- A round wire guard holds down the dust pad over a fan's inlet. This part runs across the guard and holds it to the unit.
- Datum: the guard's centre and the top of two hexagon standoffs.
- The standoffs are opposite each other at radius 157 mm, 7 mm across flats, each with an M4 thread. Their screws have 8 mm heads.
- Five guard rings of 2 mm stainless wire lie directly below the datum, at radii 26, 53.5, 81, 108.5 and 136 mm. They are joined to this part for good.
- The complete guard weighs about 0.12 kg, or 1.2 N.
- It comes off every three months, when the pad is washed, and may go back damp.
- It should block as little air as possible.
- 1,500 a year.

With about 1 N to hold, one 2 mm wire is enough and hardly blocks the air. It runs straight through the centre, so it crosses each of the five rings squarely at two points, where it is resistance welded. Stainless 304 matches the rings and needs no coating, which the welds would burn and a damp pad would then find.

Each end is bent back into a hook round its screw, so no separate lug is needed. The bend's centre line has a 3.2 mm radius, which leaves 4.4 mm inside for an M4 screw. The 8 mm head bears on the wire at both sides.

The hooks are open towards the middle, with a 4 mm straight tail. Both are closed at their outer ends, so the wire can't slide off either way while both screws are in.

The hooks' centres lie 3.2 mm to opposite sides of the straight wire, each at radius 157 mm. The wire is bent on a wire bender in one plane.

The model, in build123d:

```python
"""Cross wire. Z = 0 is the wire's centre line, 1 mm above the datum on the standoffs' tops."""

from math import sqrt
from build123d import *

WIRE = 2
EYE_R = 3.2
EYE_TAIL = 4
GUARD_SCREW_R = 157
CROSS_HALF = sqrt(GUARD_SCREW_R**2 - EYE_R**2)

with BuildPart() as wire:
    with BuildLine():
        Line((-CROSS_HALF, 0), (CROSS_HALF, 0))
        for side in (-1, 1):
            eye = JernArc((side * CROSS_HALF, 0), (side, 0), EYE_R, 180)
            Line(eye @ 1, eye @ 1 + (eye % 1) * EYE_TAIL)
    with BuildSketch(Plane.YZ):
        Circle(WIRE / 2)
    sweep()

result = wire.part
```
